A walking driver sets a pallet truck's speed with either thumb. One of these wheels sits on each end of the throttle's shaft.

Datum: the shaft's axis, at the wheel's inner face.
- Shaft end: 6 mm square, 18 mm long, with an M3 thread in its end. One flat faces forward.
- Travel: 35° each way.
- Grip: a 28.6 mm tube runs across behind the wheel, its axis 42 mm back and 9 mm lower. Keep 4 mm clear of it at every angle.
- The thumb reaches it from above and in front.
- Load: thumb force, and knocks when the handle swings.
- One shape must fit left and right.
- 400 a year, in a colour that shows; moulds must open straight.

A plain 52 mm wheel on the shaft would pass the grip by 43 - 26 - 14.3 = 2.7 mm. So its centre is moved 4 mm off the shaft, away from the grip. That leaves a little over 4 mm even at full travel.

On the same side a wing reaches 39 mm from the shaft and stands 6 mm prouder than the 22 mm wheel, so the thumb finds it without looking. The wing points forward and up, at 45° to the square socket. The wheel is symmetrical about that line, so turning it by a quarter on the square fits it to the other hand.

It is moulded in coloured ABS as a hollow cup with 2.5 mm walls, open on the inner face, so the mould opens straight. A hub in the middle holds the socket, which tapers from 6.5 to 6.1 mm, so the play is least at the shaft's end. An M3 screw in a 7 mm recess pulls a 3 mm web against the shaft's end.

The part in FreeCAD (millimetres):

```python
"""Thumb wheel."""

import math
import FreeCAD as App
import Part
from FreeCAD import Vector

CLEAR = {3: 3.4, 4: 4.5, 5: 5.5, 6: 6.6, 8: 9, 10: 11, 12: 13.5}  # clearance holes
HEAD_DRAFT = 2
THUMB_W = 22
THUMB_D = 52
THUMB_WALL = 2.5
THUMB_SEAT = 21
THUMB_OFFSET, THUMB_WING = 4, 32  # the wheel lies off centre toward its wing, and clears the grip by 4 or more


def ring_of(pcd, count, start=0):
    return [(pcd / 2 * math.cos(a), pcd / 2 * math.sin(a)) for a in (math.radians(start + 360 * k / count) for k in range(count))]


def belt(*bosses, z=0):
    """The outline round bosses (x, y, radius), listed anticlockwise, at height z."""
    pairs = list(zip(bosses, bosses[1:] + bosses[:1]))
    ways = [math.atan2(b[1] - a[1], b[0] - a[0]) - math.acos((a[2] - b[2]) / math.hypot(b[0] - a[0], b[1] - a[1])) for a, b in pairs]
    rim = lambda boss, way: Vector(boss[0] + boss[2] * math.cos(way), boss[1] + boss[2] * math.sin(way), z)
    edges = []
    for (a, b), way, then in zip(pairs, ways, ways[1:] + ways[:1]):
        edges.append(Part.LineSegment(rim(a, way), rim(b, way)).toShape())
        edges.append(Part.Arc(rim(b, way), rim(b, way + (then - way) % math.tau / 2), rim(b, then)).toShape())
    return Part.Wire(edges)


def square(side, z):
    """A square outline about the z axis, at height z."""
    h = side / 2
    return Part.makePolygon([Vector(x, y, z) for x, y in ((-h, -h), (h, -h), (h, h), (-h, h), (-h, -h))])


def round_top(shape, height, radius):
    """Fillet the edges that lie at the given height."""
    return shape.makeFillet(radius, [e for e in shape.Edges if e.CenterOfMass.z > height - 0.01])


def thumb_body(inset):
    """About its shaft, inner face on z = 0, with a wing for the thumb."""
    draft = math.tan(math.radians(HEAD_DRAFT))

    height = THUMB_W - inset
    radius = THUMB_D / 2 - inset
    x, y = ring_of(2 * THUMB_OFFSET, 1, 45)[0]
    wheel = Part.makeCone(radius, radius - height * draft, height, Vector(x, y, 0))
    wheel = round_top(wheel, height, 8 - inset)

    height = THUMB_W + 6 - inset
    x, y = ring_of(2 * THUMB_WING, 1, 45)[0]
    outlines = []
    for z in (0, height):
        r = inset + z * draft
        outlines.append(belt((0, 0, 14 - r), (x, y, 7 - r), z=z))
    wing = Part.makeLoft(outlines, True, True)
    wing = round_top(wing, height, 3.5 - inset)

    wheel = wheel.fuse(wing).removeSplitter()
    if inset:
        return wheel.cut(Part.makeCone(11.6 / 2, 12 / 2, THUMB_W + 6))
    return wheel.cut(Part.makeCone(7 / 2, 7.3 / 2, THUMB_W + 6 - THUMB_SEAT, Vector(0, 0, THUMB_SEAT)))


def make_thumb_wheel():
    wheel = thumb_body(0).cut(thumb_body(THUMB_WALL))
    depth = THUMB_SEAT - 3
    top = 6.5 - 2 * depth * math.tan(math.radians(0.6))
    wheel = wheel.cut(Part.makeLoft([square(6.5, 0), square(top, depth)], True, True))
    wheel = wheel.cut(Part.makeCylinder(CLEAR[3] / 2, 3, Vector(0, 0, depth)))
    return wheel.removeSplitter()


result = make_thumb_wheel()
Part.show(result)
```
